- Panel behind a service hatch in a robot's rear cover. It holds four bought units that staff reach through the opening.
- Datum: the centre of the opening, which is 50 mm wide and 134 high. x towards the middle of the tower, z up.
- Held by two M4 standoffs, both at x -33, z ±60. There is nothing to fix to on the other side, and a moving lift passes from x 48 on.
- Battery isolator: 22 mm thread, 32 mm head. Charge socket: 22 mm, 26 mm head. Fuse holder: 16 mm, 20 mm head. Each has a nut behind.
- Network socket: 22 mm thread, 27 mm head. It must sit at x 0, z -45, behind a hole in the hatch.
- Hand forces of about 50 N on knob and plugs.
- Yearly need: 150.

With supports on one side only, the plate is a short cantilever. I keep it small, 68 x 140 mm, and cut it by laser from 3.04 mm 5052 aluminium.

All four units stand in one column at x 0, in the middle of the opening. The network socket's place is given at the bottom. Above it come the charge socket at -14, the fuse at 14 and the isolator at 46 mm. That leaves 4.5 to 6 mm between heads and keeps the isolator's head inside the opening.

A 50 N push acts 33 mm from the standoffs and makes 1.65 N m. Even if only 20 mm of plate beside the nearer standoff carries it all, the stress is about 54 MPa.

The holes are 22.3 and 16.2 mm for the threads, and 4.5 mm for the standoff screws. The plate ends at x 25, well short of the lift. Its edges are tumbled, since hands work round them.

CAD program (CadQuery, mm):

```python
"""Service plate, lying on the face that looks at the hatch.

x counts from the tower's middle, and y is the height over the floor (the brief's z). The brief's datum, the centre of the opening, is at HATCH_AT.
"""

import cadquery as cq

ALU = 3.04
CLEAR = {3: 3.4, 4: 4.5, 5: 5.5, 6: 6.6}
STOP_HOLE = 22.3
BUTTON_HOLE = 16.2
HATCH_AT = (-89, 820)
UPRIGHT_X = 122
SERVICE_POSTS, SERVICE_PLATE = [(-UPRIGHT_X, z) for z in (760, 880)], (-132, -64, 750, 890)
ISOLATOR_Z, FUSE_Z, CHARGE_Z, LAN_Z = 866, 834, 806, 775


def holes(d, points):
    """Round holes, as cutters through the plate."""
    return cq.Workplane("XY").pushPoints(points).circle(d / 2).extrude(ALU)


x0, x1, z0, z1 = SERVICE_PLATE
plate = (
    cq.Workplane("XY")
    .center((x0 + x1) / 2, (z0 + z1) / 2)
    .rect(x1 - x0, z1 - z0)
    .extrude(ALU)
    .edges("|Z")
    .fillet(5)
    .cut(holes(CLEAR[4], SERVICE_POSTS))
    .cut(holes(STOP_HOLE, [(HATCH_AT[0], z) for z in (ISOLATOR_Z, CHARGE_Z, LAN_Z)]))
    .cut(holes(BUTTON_HOLE, [(HATCH_AT[0], FUSE_Z)]))
)

result = plate
```
